Job: the bearing between a chamber door's hinge leaf and its pin. This door is not held rigidly. With the chamber vented, its rubber seal pushes it off the frame; under vacuum the air pulls it home.

From the pin's axis with the door home, the leaf must be free to move 0.9 mm away from the frame, square to the door, yet no more than about 0.1 mm along the door's width. The pin is a fixed 10 mm stainless dowel. The leaf is aluminium, 38 mm high, with a 16 mm bore. It swings between two steel ears 40.3 mm apart and must not rub on the lower one, which carries up to 170 N of door.

It turns 110° a few times a day, dry, in clean air. Two to a door, 80 a year.

Aluminium on a stainless pin would wear, so I put CuSn12 bronze between them. It is turned from bar, and the bore is then milled out to a slot.

The slot is the point of the part: 10.2 mm wide, so the pin has 0.1 mm on either side, and 11 mm long. It is offset 0.4 mm, so that from the home position the door has 0.9 mm outward and only 0.1 mm inward. The thinnest wall left is 2.1 mm.

Outside it is 16.04 mm, a press fit in the leaf, which keeps the slot pointing the right way. A flange, 20 mm across and 2 mm thick, lies under the leaf and runs on the lower ear; 170 N over it is below 1 MPa. The whole bush is 39.5 mm long. It ends 0.5 mm inside the leaf, whose own top face has 0.3 mm of play under the upper ear.

The model, in FreeCAD:

```python
"""Hinge bush."""

import FreeCAD as App
import Part
from FreeCAD import Vector

PRESS = 0.02
HINGE_PIN = 10
LEAF_H = 40
HINGE_BUSH_D, HINGE_BUSH_T = 16, 2
DOOR_LIFT = 0.9  # hinges and latch hold the vented door this near its flange, so the seal is squeezed 0.33 all round; the air's pressure closes the gap
HINGE_PLAY = 0.2


def slot(wide, travel, height):
    """A slot along x, from a round end about the origin to one at -travel."""
    r = wide / 2
    a, b = Vector(-travel, -r, 0), Vector(0, -r, 0)
    c, d = Vector(0, r, 0), Vector(-travel, r, 0)
    wire = Part.Wire([
        Part.LineSegment(a, b).toShape(),
        Part.Arc(b, Vector(r, 0, 0), c).toShape(),
        Part.LineSegment(c, d).toShape(),
        Part.Arc(d, Vector(-travel - r, 0, 0), a).toShape(),
    ])
    return Part.Face(wire).extrude(Vector(0, 0, height))


def make_hinge_bush():
    r, wide, travel = (HINGE_BUSH_D + 2 * PRESS) / 2, HINGE_PIN + HINGE_PLAY, DOOR_LIFT - HINGE_PLAY / 2
    top = LEAF_H - 0.5
    body = Part.makeCylinder(r, top)
    rim = [e for e in body.Edges if abs(e.CenterOfMass.z - top) < 0.01]
    body = body.makeChamfer(0.5, rim)
    bush = body.fuse(Part.makeCylinder(10, HINGE_BUSH_T)).removeSplitter()
    return bush.cut(slot(wide, travel, LEAF_H))  # square to the door, which floats on its seal


result = make_hinge_bush()
Part.show(result)
```
